A clamp holds wood on a drilling machine's table. A hand-turned cam pushes this part down onto the wood, through a plastic pad.

- Datum: the axis of the cam's pin; distances run downward.
- The cam is 20 mm wide. Its lowest point is at 18 mm when open and 22 mm when closed.
- The clamp's aluminium head guides the part in a 20 mm bore from 30 to 58 mm, and a 15 mm bore from 58 to 70 mm.
- A return spring, 16.6 mm inside and 19 mm outside, stands on the step at 58 mm. It is 20 mm long when open.
- The pad snaps onto a 12 mm ball, centred at 138 mm when open, and must tilt. Its rim reaches 9 mm above the ball's centre.
- Force: 600 N downward, with about 60 N of sideways rubbing from the cam.
- Wood dust and resin.
- Two per machine: 600 a year.

The part slides, is rubbed by a cam and gets sticky with resin, so it is turned from C45 and chrome plated.

A head of 19.8 mm runs in the upper bore and a stem of 14.9 mm in the lower one. Guiding it at two places keeps the cam's sideways rub from tilting it. The head is 20 mm long: its underside holds the spring, while its top stays above the clamp's head through the full 4 mm of stroke. It is as wide as the cam, so the contact line uses almost the cam's full width.

The length is 120 mm from the cam's face to the ball's centre. Below the stem, a neck of 8 mm diameter leaves the pad free to tilt, and the stem begins 10 mm above the ball's centre, clear of the pad's rim. The neck is the thinnest section: 600 / 50.3 mm² = 12 MPa. Stem and ball are one piece, so nothing can work loose over the wood.

CAD program (CadQuery, mm):

```python
"""Plunger. Its origin is the centre of the ball that carries the pad."""

import cadquery as cq

PLUNGER_D = 15
PLUNGER_L = 120
PLUNGER_HEAD = 20
PLUNGER_BALL = 12

r, head = PLUNGER_D / 2 - 0.05, PLUNGER_HEAD / 2 - 0.1
plunger = (
    cq.Workplane("XZ")
    .polyline([
        (0, 0),
        (4, 0),
        (4, 10),
        (r - 0.5, 10),
        (r, 10.5),
        (r, PLUNGER_L - PLUNGER_HEAD),
        (head, PLUNGER_L - PLUNGER_HEAD),
        (head, PLUNGER_L - 0.5),
        (head - 0.5, PLUNGER_L),
        (0, PLUNGER_L),
    ])
    .close()
    .revolve(360, (0, 0, 0), (0, 1, 0))
    .union(cq.Workplane("XY").sphere(PLUNGER_BALL / 2))
)

result = plunger
```
